Datum: x = 0 at the feed tube's axis, z = 0 at the air cylinder's axis.
- It guides a plastic slide that carries upright steel sleeves, 10 × 20 mm, singly from x = 0 to a drop tube at x = 40, 50 a minute, dry.
- Slide: 18 wide, 19.6 high, from x = -47 to 9 when drawn in; stroke 40.
- Cylinder: nose M16 × 1.5, 10 long, from x = -59; 16 bore, 6 bar. It must not turn.
- Drop tube: 15 outside, 12 bore, from below.
- Cover: underside at z = 10, four M4 screws at x = -46 and 26, y = ±13. A groove in its underside, 13 wide and 0.7 deep, from x = -6.5 to 46.5, takes the sleeves' tops.
- Pillar below: top at z = -20.8, two M5 threads at x = -25 and -13.
- A drum of 220 radius stands upright about x = 194.7, y = 183.2. Stay 4 clear.
- 100 a year; all sizes in mm.

Slide, cylinder and drop tube must line up, so one block of 6061-T6, 110 × 34 × 30.8 mm, holds all three. Milling suits 100 a year.

The channel is 18.2 mm wide and 19.85 mm deep, which gives the slide 0.2 mm sideways and 0.25 mm under the cover. Its far end is open, so the slide pushes dirt out. The 20 mm sleeves stand 0.15 mm above the block, in the cover's groove, which leaves 0.55 mm over them.

The cylinder pushes with 201 mm² × 0.6 MPa = 120 N. Its nose screws into a 10 mm end wall, as long as the nose, and an M5 set screw from below stops it turning.

At x = 40 a 12 mm hole, widened to 14 mm at the top, leads into a socket 15.1 mm wide and 8 mm deep. The tube's bore continues the hole without a step. A side set screw holds the tube.

The pillar's screw heads sink 2 mm below the channel's floor, so the slide passes over them.

A square corner would reach 0.3 mm into the drum. Cut off by 9 × 6 mm, it clears it by 4.3 mm.

The model, in OpenSCAD:

```openscad
// Escapement housing.

$fn = 96;
eps = 0.01;

CLEAR_M5 = 5.5;
COUNTERBORE_M5 = 10;
PITCH_M4 = 0.7;
TAP_DRILL_M4 = 3.3;
RUN_ON = 3;  // pitches by which a blind core hole is deeper than its thread
NOSE_THREAD = 16;
PART_L = 20;
TUBE_BORE = 12;
TUBE_SOCKET = 8;
TUBE_SEAT = 15.1;
LEAD_IN = 1;
STROKE = 40;
CYLINDER_X = -59;
CYLINDER_NOSE = 10;
SLIDE_W = 18;
SLIDE_H = PART_L - 0.4;
CHANNEL_W = SLIDE_W + 0.2;
CHANNEL_R = 4.5;
HOUSING_X1 = 51;
HOUSING_W = 34;
HOUSING_FLOOR = 11;
HOUSING_Z0 = -SLIDE_H / 2 - HOUSING_FLOOR;
HOUSING_Z1 = SLIDE_H / 2 + 0.2;
CHANNEL_Z = -SLIDE_H / 2 - 0.05;
HOUSING_SCREWS = [for (x = [-46, 26], y = [-13, 13]) [x, y]];
PILLAR_SCREWS = [-25, -13];
PILLAR_GRIP = 4;

// A hole that runs down from the origin.
module hole(diameter, depth) {
    translate([0, 0, -depth])
        cylinder(d = diameter, h = depth + eps);
}

// Blind tapped hole: the thread, and the core hole beyond it.
module tapped(size, drill, pitch, depth) {
    hole(size, depth);
    hole(drill, depth + RUN_ON * pitch);
}

module countersink(bore, depth) {
    translate([0, 0, -depth])
        cylinder(r1 = bore / 2, r2 = bore / 2 + depth + eps, h = depth + eps);
}

// Clearance hole under the screw head's seat, and room for the head over it.
module counterbore(clear, head, grip, above) {
    hole(clear, grip + eps);
    cylinder(d = head, h = above);
}

// One corner is cut off to clear the drum.
module housing_plan() {
    side = HOUSING_W / 2;
    polygon([
        [CYLINDER_X, -side],
        [HOUSING_X1, -side],
        [HOUSING_X1, side - 6],
        [HOUSING_X1 - 9, side],
        [CYLINDER_X, side]
    ]);
}

// The slide's way; it is open at the far end, so that dirt is pushed out.
module channel_plan() {
    offset(r = CHANNEL_R)
        offset(delta = -CHANNEL_R)
            translate([CYLINDER_X + CYLINDER_NOSE, -CHANNEL_W / 2])
                square([HOUSING_X1 - CYLINDER_X, CHANNEL_W]);
}

difference() {
    translate([0, 0, HOUSING_Z0])
        linear_extrude(HOUSING_Z1 - HOUSING_Z0)
            housing_plan();

    translate([0, 0, CHANNEL_Z])
        linear_extrude(2 * SLIDE_H)
            channel_plan();

    translate([CYLINDER_X, 0, 0])
        rotate([0, -90, 0])
            hole(NOSE_THREAD, CYLINDER_NOSE + CHANNEL_R);

    for (p = HOUSING_SCREWS)
        translate([p[0], p[1], HOUSING_Z1])
            tapped(4, TAP_DRILL_M4, PITCH_M4, 11);

    // The tube's socket, its bore and the lead-in
    translate([STROKE, 0, HOUSING_Z0])
        rotate([180, 0, 0])
            hole(TUBE_SEAT, TUBE_SOCKET);
    translate([STROKE, 0, 0])
        hole(TUBE_BORE, SLIDE_H);
    translate([STROKE, 0, CHANNEL_Z])
        countersink(TUBE_BORE, LEAD_IN);
    translate([STROKE, 0, HOUSING_Z0 + TUBE_SOCKET / 2])
        rotate([-90, 0, 0])
            hole(5, HOUSING_W);

    // a set screw from below keeps the cylinder level
    translate([CYLINDER_X + CYLINDER_NOSE / 2, 0, 0])
        hole(5, HOUSING_W);

    for (x = PILLAR_SCREWS)
        translate([x, 0, HOUSING_Z0 + PILLAR_GRIP])
            counterbore(CLEAR_M5, COUNTERBORE_M5, PILLAR_GRIP, HOUSING_FLOOR);
}
```
